Both ends of an upright spray pipe need closing, and the same piece should hold the pipe in the sprayer's tower; with two pipes in each machine that makes 400 a year. The pipe is stainless, 25 mm square with a 3 mm wall, and carries crop chemicals at up to 40 bar; its axis stands 78.5 mm from the inner face of a 3 mm tower plate, which has a 6.6 mm hole in line with the pipe, 24 mm beyond each end.

The cap is welded to a stainless pipe and wetted by chemicals, so it is stainless 304 too, 3 mm thick, laser-cut and bent once.

The flat leg covers the pipe's end and runs on to the tower plate. There it turns up into a 38 mm ear, whose 6.6 mm hole lies 24 mm beyond the pipe's end. One M6 screw at each end then holds the pipe, with no separate bracket.

The leg is 34 mm wide and reaches 17 mm past the pipe's axis. That leaves a 4.5 mm ledge outside the pipe on three sides for the weld; on the fourth the leg itself runs on.

At 40 bar the 19 mm square opening pushes with 1.4 kN. Held at its edges, the 3 mm sheet sees about 0.31 × 4 × 19² / 3² = 50 N/mm², far below its yield.

The model, in CadQuery:

```python
"""Spray bar cap. Closes an end of the spray bar and carries it on the tower"""

import cadquery as cq

CLEAR = {3: 3.4, 4: 4.5, 5: 5.5, 6: 6.6, 8: 9, 10: 11, 12: 13.5, 16: 17.5, 20: 22}

t = 3
inside = 1.5 * t
outside = inside + t

cap = (
    cq.Workplane("YZ")
    .moveTo(-78.5, 38)
    .lineTo(-78.5, outside)
    .tangentArcPoint((outside, -outside))
    .lineTo(17, 0)
    .lineTo(17, t)
    .lineTo(-78.5 + outside, t)
    .tangentArcPoint((-inside, inside))
    .lineTo(-78.5 + t, 38)
    .close()
    .extrude(17, both=True)
)
cap = cap.cut(
    cq.Workplane("XZ", origin=(0, -70, 0))
    .moveTo(0, 24)
    .circle(CLEAR[6] / 2)
    .extrude(10)
)

result = cap
```
